A finned condenser coil stands at the front of an outdoor air conditioner. This part ends its fin stack on the right, holds the tubes and fixes the coil to the casing.

Sizes run outward from the fins' end, up from the coil's underside, and rearward from the first tube row.
- Tubes: rows at 0, 22, 44 and 66 mm, each of 16 at 25.4 mm pitch, starting 19.05 and 6.35 mm up in turn. They are 7.94 mm across when laced, then expanded to 8.28 mm.
- Casing flange: its front face lies at -11 mm and starts 51 mm outward. M5 nuts sit 61 mm outward, 35, 205 and 375 mm up.
- A lug fills the space beyond 52 mm outward and above 398 mm; the coil must pass it from the front.
- A shelf bears the coil's underside.
- Little air may bypass the fins at the side.
- Rain, -5 to 45 °C; low weight.
- 400 a year.

The plate has to hold 64 tubes in step with the fins and also close the gap beside them. One folded sheet does both: 1.5 mm aluminium, laser-cut and bent once. It is light, and needs no paint in the rain.

The tube holes are 8.2 mm. A tube goes in with 0.26 mm of play, and expansion to 8.28 mm makes it grip. At least 17 mm of sheet stays between neighbouring holes.

The front edge turns outward into a flange 70 mm wide over the coil's full height. It covers the 51 mm between fins and casing flange, so little air can slip past there, and it lies on the casing flange from the front. Three 6 mm holes take the M5 screws.

The flange's top corner is cut away, 14 mm high and 22 mm deep. That leaves 48 mm of flange where the lug begins at 52 mm, so the flange passes it; a small air leak remains at that corner. The lower edge stands on the shelf, which takes the weight off the screws.

The part in build123d (millimetres):

```python
"""Condenser right plate. x runs rearward from the first tube row, y up from the coil's underside, z outward from the fins' end."""

from collections import namedtuple
from functools import cache
from build123d import *

FRONT = (0, -1, 0)
REAR = (0, 1, 0)
ABOVE = (0, 0, 1)
BOTH = (-1, 1)
WIDTH = 570
SHEET = 1.2
HALF = WIDTH / 2
CASE_DEPTH = 345  # from the cabinet wall to the seam of the front covers
FLANGE = 24
FLANGE_HALF = HALF - 5  # half length of what spans the case between the sides' flanges
EDGE = 14  # from a panel's edge to its screws
M5_CLEAR = 6
M5_CLINCH = 6.4
LUG_TONGUE = 22
PARTITION_Y, PARTITION_T = -138, 0.8
OUTLET_GAP = 12
TUBE_PITCH, ROW_PITCH, TUBES = 25.4, 22, 8
CIRCUIT = TUBES * TUBE_PITCH  # each coil is two circuits, one above the other
FIN_PITCH = 1.75
FINS = 240
FIN_BORE = 8.2
FIN_HALF = FINS * FIN_PITCH / 2
END_PLATE_T = 1.5
Coil = namedtuple("Coil", "rows z")  # the rows' y from inlet to outlet, and the underside
CONDENSER = Coil(tuple(-CASE_DEPTH + ROW_PITCH * (k + 0.5) for k in range(4)), 865)
EVAPORATOR = Coil(tuple(-SHEET - OUTLET_GAP - ROW_PITCH * (k + 0.5) for k in range(3)), 480)
CONDENSER_SCREW_Z, SHELF_SCREW_Z = (900, 1070, 1240), 836
EVAPORATOR_SCREW_X, EVAPORATOR_FOOT, EVAPORATOR_FEET = 224, 44, (30, 203, 376)  # air and pipes pass between the feet of its end plates
Fan = namedtuple("Fan", "d eye gap width motor can strap arm panel z")
AMBIENT = Fan(d=310, eye=215, gap=5, width=80, motor=110, can=70, strap=3, arm=180, panel=2, z=495)
FAN_PANEL_SCREWS = (-160, 0, 160)


def seat(point, way):
    """A place whose z axis points along way."""
    return Location(Plane(origin=point, z_dir=way))


def frame(origin, x_dir, z_dir):
    return Location(Plane(origin, x_dir, z_dir))


def within(place, seats):
    """Seats of the product, in the coordinates of the piece that stands at place."""
    return [place.inverse() * at for at in seats]


FAN_PANEL_SEATS, SHELF_SEATS, CONDENSER_SEATS = (
    [seat((s * (HALF - EDGE), -CASE_DEPTH, z), FRONT) for z in heights for s in BOTH]
    for heights in ([AMBIENT.z + z for z in FAN_PANEL_SCREWS], [SHELF_SCREW_Z], CONDENSER_SCREW_Z))
EVAPORATOR_SCREWS = [seat((s * EVAPORATOR_SCREW_X, PARTITION_Y, EVAPORATOR.z + z), FRONT) for z in EVAPORATOR_FEET for s in BOTH]


def flange(length, leg, t):
    """A square bend of inner radius t along x with its leg up z; leg is a height, or the leg's outline."""
    if not isinstance(leg, list):
        leg = [(-length / 2, 2 * t), (length / 2, 2 * t), (length / 2, leg), (-length / 2, leg)]
    with BuildPart() as bent:
        with BuildSketch(Plane.YZ):
            with Locations((2 * t, 2 * t)):
                Circle(2 * t)
                Circle(t, mode=Mode.SUBTRACT)
            Rectangle(2 * t, 2 * t, align=Align.MIN, mode=Mode.INTERSECT)
            with Locations((2 * t, 0)):
                Rectangle(t, t, align=Align.MIN)
        extrude(amount=length / 2, both=True)
        with BuildSketch(Plane.XZ):
            Polygon(*leg, align=None)
        extrude(amount=t, dir=REAR)
    return bent.part


def folded(outline, t, flanges, edge_break=0):
    """A web on z = 0 with relieved flanges (from, to, leg) that rise from its edges, taken counter-clockwise."""
    with BuildPart() as panel:
        with BuildSketch():
            Polygon(*outline, align=None)
        extrude(amount=t, dir=ABOVE)
        for start, end, leg in flanges:
            run = Vector(end) - Vector(start)
            with Locations(frame(Vector(start) + run / 2, run, ABOVE)):
                Box(run.length + 2 * t, 6 * t, 2 * t, mode=Mode.SUBTRACT)
                add(flange(run.length, leg, t))
        if edge_break:
            chamfer(cut_outline(panel.part), edge_break)
    return panel.part


def cut_outline(panel):
    """The cut edges round both sides of a panel, followed from its web through the bends."""
    faces = panel.faces()
    skin, cut = list(faces.sort_by(SortBy.AREA)[-2:]), []
    for face in skin:
        for edge in face.outer_wire().edges():
            beyond = next(other for other in faces if other != face and edge in other.edges())
            if beyond.normal_at(edge @ 0.5).get_angle(face.normal_at(edge @ 0.5)) > 1:
                cut.append(edge)
            elif beyond not in skin:
                skin.append(beyond)
    return cut


def oblong(x0, y0, x1, y1):
    return [(x0, y0), (x1, y0), (x1, y1), (x0, y1)]


def tube_at(coil, circuit, row, k):
    """y and z of tube k of a row; the rows are staggered by half a pitch."""
    return coil.rows[row], coil.z + circuit * CIRCUIT + TUBE_PITCH * (k + (0.25 if row % 2 else 0.75))


def end_plate_at(coil, side):
    return frame((side * FIN_HALF, coil.rows[0], coil.z), (0, side, 0), (side, 0, 0))


@cache
def end_plate(coil):
    """The right-hand tube sheet of a coil, with the flange that it is screwed on by."""
    far, high = max(coil.rows) + ROW_PITCH / 2 - coil.rows[0], 2 * CIRCUIT
    if coil == CONDENSER:
        near, seats, hole = -CASE_DEPTH - END_PLATE_T - coil.rows[0], CONDENSER_SEATS, M5_CLEAR
        wide, root = FLANGE_HALF - FIN_HALF, 2 * END_PLATE_T  # the top corner clears the cover lug
        leg = [(-CIRCUIT, root), (CIRCUIT, root), (CIRCUIT, wide), (EDGE - CIRCUIT, wide), (EDGE - CIRCUIT, wide - LUG_TONGUE), (-CIRCUIT, wide - LUG_TONGUE)]
        outline, flanges = oblong(near, 0, far, high), [((near, high), (near, 0), leg)]
    else:
        near, seats, hole = PARTITION_Y + PARTITION_T - coil.rows[0], EVAPORATOR_SCREWS, M5_CLINCH
        fins = far - len(coil.rows) * ROW_PITCH
        flanges = [((near, z + EVAPORATOR_FOOT / 2), (near, z - EVAPORATOR_FOOT / 2), FLANGE) for z in EVAPORATOR_FEET[::-1]]
        outline = oblong(fins, 0, far, high) + [p for top, low, _ in flanges for p in ((fins, top[1]), top, low, (fins, low[1]))]
    tubes = [tube_at(coil, c, row, k) for c in (0, 1) for row in range(len(coil.rows)) for k in range(TUBES)]
    with BuildPart() as sheet:
        add(folded(outline, END_PLATE_T, flanges))
        with Locations(*[(y - coil.rows[0], z - coil.z) for y, z in tubes]):
            Cylinder(FIN_BORE / 2, 4, mode=Mode.SUBTRACT)
        with Locations(*within(end_plate_at(coil, 1), seats)):
            Cylinder(hole / 2, 6, mode=Mode.SUBTRACT)
    return sheet.part


result = end_plate(CONDENSER)
```
